This plate holds the motor of a submerged pond skimmer, closes the can around it and carries the gear head above. Yearly need: 50. The datum is the gear head's seat, on the motor's axis.

- Motor: NEMA 34, 3.8 kg, 5.6 N m, 86 square, pilot 73, M5 holes on a 69.6 square. Its face is 9.5 below the datum.
- Can: 150 outside, bore 138, opened to 141 over its top 11.5. Its rim is 6 below the datum, and four M5 screws enter radially 7 below the rim.
- Gear head: 150 outside, a lip 109.9 across and 2 high, eight M5 threads at radius 60 (22.5°, then every 45°) and a 4 mm dowel at radius 60, 270°.
- Four vanes above, with M5 threads at radius 86, at 45° and every 90°.
- Two leads, 3.5 and 2.5 thick, pass from gear head to can.

Water at about 1 m depth must stay out of both rooms.

Two sealed joints and a motor pilot must share one axis, so I turn the plate from 6061 and anodise it against pond water. A flange 190 across and 6 thick sits on the can's rim and reaches the vane screws.

The spigot is stepped like the can's mouth, 137.9 below and 140.9 above. The O-ring sits in the lower step, so it passes the can's screw holes without touching them. Its 3 mm cord is squeezed to 2.4. A second groove, 2.3 deep at radius 68, seals the gear head outside its eight screws, so those need no seals.

An 88 mm square pocket, 21.5 deep from below, takes the motor. A 2.5 mm recess on top takes the gear head's lip. The web between them is 7 thick and holds the motor's M5 threads. Two 7 mm holes at radius 48.5 let the leads through.

The part in build123d (millimetres):

```python
"""Motor plate.

It stands on z = 0, the spigot's lower end; the gear head's seat, the datum, is at z = 31.
Names that end in _Z are heights in the whole skimmer, where that seat is at 403.5.
"""

import math
from build123d import *

PITCH = {3: 0.5, 4: 0.7, 5: 0.8, 6: 1.0, 10: 1.5}
CLEAR = {3: 3.4, 4: 4.5, 5: 5.5, 6: 6.6}
DRILL_POINT = 0.18  # height of a 140 degree point over its diameter
LEAD_IN = 0.5
POD_SCREW_R = 86
MOTOR_HOLES = 69.6
MOTOR_PILOT_D = 73
MOTOR_Z = 394
CAN_D, CAN_LIP_Z = 150, 251
CAN_LIP_H = 23
CAN_H = 123.5
CAN_BORE = 138
CAN_SCREW_DOWN = 7
CAN_SCREWS = 4
CAN_MOUTH_D = 141
CAN_MOUTH_H = 11.5
WIRE_HOLE_D, WIRE_HOLE_R = 7, 48.5  # through the motor plate, for the supply and the brake
FLANGE_D, FLANGE_T, MOUNT_SPIGOT_H, POCKET_W, POCKET_CORNER = 190, 6, 25, 88, 10
CAN_RING_DOWN = 20
CAN_GROOVE_W = 4
CAN_GROOVE_D = 133.2
FACE_GROOVE_R, FACE_GROOVE_DEPTH, HEAD_LIP_D, HEAD_LIP_H = 68, 2.3, 110, 2
HEAD_SCREW_R = 60
HEAD_SCREWS = 8
SPIGOT_PLAY = 0.06
HEAD_PIN_L = 10
HEAD_PIN_HOLE_D = 4.1
HEAD_PIN_ANGLE = 270
CAN_Z = CAN_LIP_Z + CAN_LIP_H
CAN_TOP = CAN_Z + CAN_H
MOUNT_Z = CAN_TOP - MOUNT_SPIGOT_H
CAN_SCREW_Z = CAN_TOP - CAN_SCREW_DOWN
CAN_RING_Z = CAN_TOP - CAN_RING_DOWN


def polar(r, angle, z=0.0):
    return Vector(r * math.cos(math.radians(angle)), r * math.sin(math.radians(angle)), z)


def evenly(count, start=0.0):
    return [start + k * 360 / count for k in range(count)]


def facing(point, way):
    """A place at the point, with its z along the way."""
    return Location(Plane(origin=point, z_dir=way))


def radial(r, angle, z, sign=1):
    """A place on a cylinder, with its z pointing out of it, or into it."""
    return facing(polar(r, angle, z), polar(sign, angle))


def chamfered(points):
    """An outline whose corners with a third number are cut back by that much."""
    out = []
    for before, (r, z, *size), after in zip([points[-1], *points], points, [*points[1:], points[0]]):
        for other in (before, after) if size else ():
            length = math.dist((r, z), other[:2])
            out.append((r + (other[0] - r) * size[0] / length, z + (other[1] - z) * size[0] / length))
        out += [] if size else [(r, z)]
    return out


def profile(points):
    """The half section of a round piece, from (radius, height) corners."""
    with BuildSketch(Plane.XZ) as sketch:
        with BuildLine():
            Polyline(*chamfered(points), close=True)
        make_face()
    return sketch.sketch


def ring_profile(inner, outer, z0, z1, edge=0):
    corner = (edge,) if edge else ()
    return profile([(inner, z0, *corner), (outer, z0, *corner), (outer, z1, *corner), (inner, z1, *corner)])


def drilled_depth(d, depth):
    """How deep the tap drill goes for a thread of that depth."""
    return depth + 3 * PITCH[d]


def drilled_hole(d, depth):
    """The room of a blind hole with a 118 degree point, down from z = 0."""
    with BuildPart() as hole:
        revolve(profile([(0, 1), (d / 2, 1), (d / 2, -depth), (0, -depth - 0.3 * d)]))
    return hole.part


def dowel_depth(length):
    """How deep the drill goes for a dowel that stands half out."""
    return length / 2 + 1


def blind_thread(d, depth):
    """The room of a blind tapped hole, down from z = 0."""
    core, deep = d - PITCH[d], drilled_depth(d, depth)
    with BuildPart() as hole:
        revolve(profile([(0, 1), (d / 2, 1), (d / 2, -depth), (core / 2, -depth), (core / 2, -deep), (0, -deep - DRILL_POINT * core)]))
    return hole.part


VANE_ANGLES = evenly(4, 45)
MOUNT_H, MOUNT_STEP, CAN_THREAD = MOUNT_SPIGOT_H + FLANGE_T, MOUNT_SPIGOT_H - CAN_MOUTH_H + LEAD_IN, 13
MOUNT_R, MOUNT_STEP_R = CAN_BORE / 2 - SPIGOT_PLAY, CAN_MOUTH_D / 2 - SPIGOT_PLAY
MOUNT_OUTSIDE = [(MOUNT_R, 0, 1), (MOUNT_R, MOUNT_STEP), (MOUNT_STEP_R, MOUNT_STEP, LEAD_IN), (MOUNT_STEP_R, MOUNT_SPIGOT_H), (FLANGE_D / 2, MOUNT_SPIGOT_H, LEAD_IN), (FLANGE_D / 2, MOUNT_H, LEAD_IN)]
MOUNT_INSIDE = [(HEAD_LIP_D / 2, MOUNT_H, LEAD_IN), (HEAD_LIP_D / 2, MOUNT_H - HEAD_LIP_H - 0.5), (MOTOR_PILOT_D / 2, MOUNT_H - HEAD_LIP_H - 0.5), (MOTOR_PILOT_D / 2, 0)]
HEAD_SCREW_ANGLES, WIRE_HOLES = evenly(HEAD_SCREWS, 180 / HEAD_SCREWS), [polar(WIRE_HOLE_R, angle) for angle in (0, 90)]
HEAD_PIN = polar(HEAD_SCREW_R, HEAD_PIN_ANGLE)

with BuildPart() as plate:
    revolve(profile(MOUNT_OUTSIDE + MOUNT_INSIDE))
    revolve(ring_profile(CAN_GROOVE_D / 2, CAN_D / 2, CAN_RING_Z - MOUNT_Z - CAN_GROOVE_W / 2, CAN_RING_Z - MOUNT_Z + CAN_GROOVE_W / 2), mode=Mode.SUBTRACT)
    revolve(ring_profile(FACE_GROOVE_R - CAN_GROOVE_W / 2, FACE_GROOVE_R + CAN_GROOVE_W / 2, MOUNT_H - FACE_GROOVE_DEPTH, MOUNT_H), mode=Mode.SUBTRACT)
    with BuildSketch():
        RectangleRounded(POCKET_W, POCKET_W, POCKET_CORNER)
    extrude(amount=MOTOR_Z - MOUNT_Z, mode=Mode.SUBTRACT)
    with GridLocations(MOTOR_HOLES, MOTOR_HOLES, 2, 2):
        Hole(5 / 2)
    with Locations(*WIRE_HOLES):
        Hole(WIRE_HOLE_D / 2)
    with Locations(*[polar(HEAD_SCREW_R, angle) for angle in HEAD_SCREW_ANGLES]):
        Hole(CLEAR[5] / 2)
    with Locations(*[polar(POD_SCREW_R, angle) for angle in VANE_ANGLES]):
        Hole(CLEAR[5] / 2)
    with Locations(*[radial(MOUNT_STEP_R, angle, CAN_SCREW_Z - MOUNT_Z) for angle in evenly(CAN_SCREWS)]):
        add(blind_thread(5, CAN_THREAD), mode=Mode.SUBTRACT)
    with Locations(HEAD_PIN + Vector(0, 0, MOUNT_H)):
        add(drilled_hole(HEAD_PIN_HOLE_D, dowel_depth(HEAD_PIN_L)), mode=Mode.SUBTRACT)

result = plate.part
```
